Two pads lift the spring tongue of a network cage off its post, so that a fibre module can be pulled out. They ride on a metal lever's tail. Origin on the tail's top, at its fixing hole; x rearwards, mm.

- Tail: 4.7 wide, 0.66 thick, behind a step at x=−1.25, with two legs under the pads as far as x=2.5.
- Fixing hole: 1.2, countersunk at 90° to 1.8 on the far side; nothing may stand out below.
- Between the pads: a key 1.0 wide at x=1.25–1.85, and a fixed tongue 2.0 wide from x=2.4.
- Pads end at x=2.8, inside openings at y=±1.0 to ±2.65.
- Cage tongue lies 0.8 above the tail at rest, and presses with 5 N while it slides.
- The tail tilts 14°.
- 100 releases; 300,000 pieces a year.

The pads slide on spring steel under load, so the lifter is moulded in acetal, which runs on steel without grease.

It is a flat fork, 0.8 mm thick, which uses all the height under the cage's tongue. It is 4.8 mm wide, with prongs of 0.95 mm and a notch of 2.9 mm between them. The notch clears the fixed tongue by 0.45 mm a side. Each prong carries 2.5 N, and the lever's legs stand under all but the last 0.3 mm, so the plastic is pressed more than bent.

A screw or clip would stand out below the tail. Instead a 1.1 mm stud passes through the hole, and heat forms its end into a 1.8 mm head that fills the countersink. The program draws the stud so formed. It must be moulded straight, 1.1 mm thick and 0.93 mm long: 0.36 mm up to the countersink and 0.57 mm for the head's volume. The rear top edge of each prong is bevelled.

The part in CadQuery (millimetres):

```python
"""Latch lifter. About its stud. The two pads lift the cage's tongue off the catch."""

import cadquery as cq

HEIGHT = 8.5
BACK = 2.0                              # the module's top face, here underneath
BELLY = BACK + HEIGHT
BED_DEPTH = 0.15
SEAM = BELLY - 1.65
LEVER_W = 4.7
CHANNEL_W = 5.1
LIFTER_X, CROTCH_X, LIFTER_T, PRONG_W = (6.5, 10.5), 8.9, 0.8, 0.95
TAIL_LOW, TAIL_TOP = SEAM + 0.04, BELLY - BED_DEPTH - LIFTER_T
STUD_X, STUD_D, STUD_HEAD = 7.7, 1.1, (1.8, 0.3)


def block(xs, ys, zs, r):
    """A rectangular block with its upright edges rounded."""
    return (
        cq.Workplane("XY", origin=(xs[0], ys[0], zs[0]))
        .box(xs[1] - xs[0], ys[1] - ys[0], zs[1] - zs[0], centered=False)
        .edges("|Z")
        .fillet(r)
    )


rear, (head_d, head_h) = LIFTER_X[1] - STUD_X, STUD_HEAD
shank, radii = TAIL_TOP - TAIL_LOW - head_h, (head_d / 2, head_d / 2 - head_h)
width = LEVER_W + 0.1
crotch_w = width - 2 * PRONG_W

plate = block((LIFTER_X[0] - STUD_X, rear), (-width / 2, width / 2), (0, LIFTER_T), 0.15)
crotch = block((CROTCH_X - STUD_X, rear + 1), (-crotch_w / 2, crotch_w / 2), (0, LIFTER_T), 0.25)
bevel = (
    cq.Workplane("XZ")
    .polyline([(rear - 0.25, LIFTER_T), (rear, LIFTER_T - 0.1), (rear, LIFTER_T)])
    .close()
    .extrude(CHANNEL_W / 2, both=True)
)

# stud, heat-staked into the countersink under the lever's tail
stud = (
    cq.Workplane("XZ")
    .polyline([
        (0, 0),
        (STUD_D / 2, 0),
        (STUD_D / 2, -shank),
        (radii[1], -shank),
        (radii[0], -shank - head_h),
        (0, -shank - head_h),
    ])
    .close()
    .revolve(360, (0, 0, 0), (0, 1, 0))
)

result = plate.cut(crotch).cut(bevel).union(stud)
```
